Floor scrubbers scrape along racking and door frames, and this part takes those scrapes in place of the painted bumper wall. The wall is 5 mm steel, backed by welded plates 84 to 90 mm and 197 to 205 mm above the floor. From the middle of its front face, the outside runs 290 mm to each side, slants to 141 mm back and 414 mm out, then goes straight back to 306 mm. Its corners have a radius of 50 mm.

A soft contact edge covers the wall from 38 to 102 mm above the floor and stands 34 mm proud; it must touch an obstacle first. A sensor's slot, 480 mm wide and 22 mm high, starts at 146 mm in the middle of the front face. The part may be hit head-on with 2,000 N. It works in the wet, and 400 are needed a year.

Between the contact edge and the sensor's slot there are 44 mm of height, and the part must stand out less than 34 mm. A round tube of 25 × 2 mm fits both. With its centre 128 mm up it leaves 13.5 mm below and 5.5 mm above, and the soft edge still leads it by 9 mm.

The tube is S235, bent in one plane and welded to the wall. It couldn't take the knock alone: 2,000 N in the middle of a 580 mm span gives 290 N m, or 377 MPa, above the yield of 235 MPa. So it touches the wall along its whole length and passes the load on to the plates behind. In the middle the slot cuts the wall off from the upper plate, and the lower one takes the knock alone, 38 mm below the tube's centre. That bends the wall with 76 N m. The tube spreads it over some 180 mm of the 5 mm sheet, which makes about 100 MPa, and that holds.

The contact with the wall sets the bends. Their centreline radius is 62.5 mm, the wall's 50 mm plus half the tube. All four have the same radius, so one bending die makes them. The round section lets racking slide off.

CAD program (build123d, mm):

```python
"""Guard rail. x runs rearward from the rear axle, so the wall's front face lies at x = -1216; z = 0 is the floor."""

from build123d import *

BUMPER_END_X = -910
BUMPER_R = 50
BUMPER_PATH = ((-1216, 290), (-1075, 414))
GUARD_D, GUARD_WALL, GUARD_Z = 25, 2, 128
X = Vector(1, 0, 0)
Z = Vector(0, 0, 1)
CUT = Mode.SUBTRACT


def both(half):
    """An outline from its half at +y."""
    return [*half, *[(p[0], -p[1], *p[2:]) for p in reversed(half) if p[1]]]


def bent(points, t, radius=None):
    """The section of a bent sheet: points follow one face, and the metal lies to the left."""
    radius, points, near, far = radius or t, [Vector(*p) for p in points], [], []
    for k, p in enumerate(points):
        a, b = (p - points[k - 1] if k else points[1] - p).normalized(), (points[k + 1] - p if k < len(points) - 1 else p - points[k - 1]).normalized()
        q, turn = p + Z.cross(a + b) * (t / (1 + a.dot(b))), a.cross(b).Z
        near.append((p.X, p.Y, (radius + t * (turn > 0)) * (abs(turn) > 1e-6)))
        far.append((q.X, q.Y, (radius + t * (turn < 0)) * (abs(turn) > 1e-6)))
    return near + far[::-1]


BUMPER_LINE = both([*BUMPER_PATH, (BUMPER_END_X, BUMPER_PATH[1][1])])
BUMPER_LINE = BUMPER_LINE[3:] + BUMPER_LINE[:3]
GUARD_LINE = [Vector(c[0], c[1], GUARD_Z) for c in bent(BUMPER_LINE, GUARD_D / 2)[:5:-1]]

with BuildPart() as rail:
    with BuildLine() as path:
        FilletPolyline(*GUARD_LINE, radius=BUMPER_R + GUARD_D / 2)
    with BuildSketch(Plane(GUARD_LINE[0], z_dir=-X)):
        Circle(GUARD_D / 2)
        Circle(GUARD_D / 2 - GUARD_WALL, mode=CUT)
    sweep(path=path.line)

result = rail.part
```
